A plasma power source rides beside a robot on its track carriage. It stands on two sheet-metal stands, and this part lies between them and the source. Positions are from the centre of the source's base.

- Source: 245 mm wide, 510 long, 38 kg, centred about 250 mm up. M8 threads in its base lie 80 mm to each side, at 95 forward and 205 back.
- Its end faces have air slots from 42 mm above the base.
- Stands: flat flanges from 55 to 129 mm out on each side, running from 140 forward to 250 back, with 9 mm holes under those threads.
- The source must be supported over its full length and shielded from knocks along its lower sides.
- In a crash the carriage stops at 18 m/s², across the source's width.
- 200 a year.

The stands end 115 mm short of the source's front. A flat sheet would sag there by only about 0.1 mm under its share of the weight, 84 N, but it would leave the source's lower sides open to knocks. Folding up both sides guards them, and makes a channel that is stiff along its length.

It is 3 mm S235, laser-cut, bent twice and painted. The length is 530, 10 more than the source at each end. Inside it is 273 wide, which leaves 14 on each side for lowering the source in. The sides stand 70 high overall. The ends stay open, because end walls of that height would cover the air slots.

Four 9 mm holes line up with stands and source, so the same M8 screws clamp all three. In a crash, 38 × 18 × 0.25 = 171 N m tips the source. Over the 160 mm between screws that is 1.1 kN on a pair. Cut edges are broken by 0.3 mm for the hands. The four upper corners of the sides stick out 10 mm beyond the source, where square ones, with their short edges left sharp, could cut a hand. So they are rounded to a radius of 10 mm in the laser cutting. The rounding ends where the source begins, and takes nothing from the guard along its sides.

The model, in CadQuery:

```python
"""Source tray. The centre of the source's base is at (985, -145, 553); its front looks toward -Y, and +Z is up."""

import cadquery as cq

EDGE_BREAK = 0.3  # on cut edges that a hand meets
CLEAR = {3: 3.4, 4: 4.5, 5: 5.5, 6: 6.6, 8: 9, 10: 11, 12: 13.5, 16: 17.5}

SOURCE_X, SOURCE, SOURCE_Y, SOURCE_Z = 985, (245, 510, 460), -145, 553
SOURCE_SPOTS = [(SOURCE_X + x, y) for x in (-80, 80) for y in (-240, 60)]

THICKNESS = 3
BEND_RADIUS = 3  # inside
WIDTH = 2 * 138 + THICKNESS  # over the sides
LENGTH = SOURCE[1] + 20
TOP = 620

room = (
    cq.Workplane(origin=(SOURCE_X, SOURCE_Y, SOURCE_Z))
    .box(WIDTH - 2 * THICKNESS, LENGTH, TOP - SOURCE_Z, centered=(True, True, False))
    .edges("|Y and <Z")
    .fillet(BEND_RADIUS)
)

tray = (
    cq.Workplane(origin=(SOURCE_X, SOURCE_Y, SOURCE_Z - THICKNESS))
    .box(WIDTH, LENGTH, TOP - SOURCE_Z + THICKNESS, centered=(True, True, False))
    .edges("|Y and <Z")
    .fillet(BEND_RADIUS + THICKNESS)
    .cut(room)
)

# the sides' upper corners, which stick out beyond the source
tray = tray.edges("|X and >Z").fillet(10)

# The edges along both sides of the sheet's cut, without those across its thickness
tray = (
    tray.edges("<Y or >Y or >Z or %CIRCLE")
    .filter(lambda edge: edge.Length() > THICKNESS + 0.001)
    .chamfer(EDGE_BREAK)
)

holes = (
    cq.Workplane(origin=(0, 0, SOURCE_Z))
    .pushPoints(SOURCE_SPOTS)
    .circle(CLEAR[8] / 2)
    .extrude(-THICKNESS)
)

result = tray.cut(holes)
```
